Encoder magnets sit about 10 mm behind a robot joint's motor, and something flat has to keep the motor's stray field away from them. It lies in a 70 mm recess between the motor housing and the plate behind it, where the coils leave 1 mm above the plate's floor and the housing's end, which is clamped down on the piece, leaves 0.5. It must let through a 32 mm bearing on the axis, six M2 screws at 30° and every 60° and a 2 mm dowel at 180°, all on a 65 mm circle. Eight motor leads pass through a slot in the plate, 3.5 × 21 mm and centred at x = 30 on the 0° side; it is dry in there, nothing moves against the piece, and 1,000 are needed a year.

Steel draws the stray field into itself, which aluminium would not do, so this is a disc of galvanised sheet cut by laser. At 0.5 mm thick it fills the gap under the housing's end and leaves 0.5 to the coils. The zinc protects its faces in a dry space.

The outside is 69.4, loose in the recess, because the screws and dowel place it through seven 2.4 mm holes. The bore is 33, which clears the bearing by 0.5 all round. On the lead side a notch 23 wide is open to the rim. Its inner edge stays 1.5 back from the slot and its sides 1 mm, so the cut steel does not rub the insulation, and tumbling takes the burr off.

CAD program (build123d, mm):

```python
"""Magnetic shield."""

import math
from build123d import *

CLEAR = {2: 2.4, 2.5: 2.9, 3: 3.4}
DOWEL_ANGLE = 180
WAIST_D = 70
SHIELD_T = 0.5
SHIELD_BORE = 33
PLATE_PCD = 65
PLATE_SCREW_ANGLES = [30 + 60 * k for k in range(6)]
WIRE_X = 30
WIRE_SLOT_W = 3.5
WIRE_SLOT_L = 21


def polar(r, angle, z=0.0):
    return (r * math.cos(math.radians(angle)), r * math.sin(math.radians(angle)), z)


def circle_of(pcd, angles, z=0.0):
    return [polar(pcd / 2, a, z) for a in angles]


SHIELD_D = WAIST_D - 0.6
SHIELD_HOLES = circle_of(PLATE_PCD, PLATE_SCREW_ANGLES + [DOWEL_ANGLE])
SHIELD_NOTCH_X, SHIELD_NOTCH_W, SHIELD_CORNER = WIRE_X - WIRE_SLOT_W / 2 - 1.5, WIRE_SLOT_L + 2, 2  # its cut edge stays back from the leads

with BuildPart() as shield:
    with BuildSketch():
        Circle(SHIELD_D / 2)
        Circle(SHIELD_BORE / 2, mode=Mode.SUBTRACT)
        with Locations((SHIELD_NOTCH_X, 0)):
            RectangleRounded(SHIELD_D, SHIELD_NOTCH_W, SHIELD_CORNER, align=(Align.MIN, Align.CENTER), mode=Mode.SUBTRACT)
        with Locations(*SHIELD_HOLES):
            Circle(CLEAR[2] / 2, mode=Mode.SUBTRACT)
    extrude(amount=SHIELD_T)

result = shield.part
```
